Each valve carries a small plate on top of its handwheel, printed with its pressure and temperature limits. Please design the plate, without the print.

It lies in a round dish in the wheel's hub. Heights are from the dish's flat floor, which is 27 mm across. An M6 stud rises through the centre, and its thread goes on to 6.2 mm. A thin hexagon nut, 10 mm across flats and 3 mm high, goes on top of the plate and clamps it and the wheel together. The print needs a ring at least 4 mm wide outside the nut.

There is no load but the nut's clamping. Plant rooms are damp, and hands will brush over it. We need 20,000 a year, as cheaply as possible.

The nut is 11.5 mm across its corners, so a 21 mm disc leaves a ring 4.7 mm wide for the print. It also lies inside the 27 mm floor with 3 mm to spare all round, so it needs no careful centring.

Aluminium sheet, 1050-H14 and 0.5 mm thick, is cheap, doesn't rust, and uses up little of the stud. A compound die pierces and blanks it in one stroke, which keeps the hole central, and it is then painted.

The hole is 6.4 mm, an easy fit over the M6 stud. The disc is flat and has no key, since the nut's clamping is enough to hold it.

CAD program (CadQuery, mm):

```python
"""Rating disc."""

import cadquery as cq

DISC_D, DISC_HOLE, DISC_T = 21, 6.4, 0.5

result = (
    cq.Workplane("XY")
    .circle(DISC_D / 2)
    .circle(DISC_HOLE / 2)
    .extrude(DISC_T)
)
```
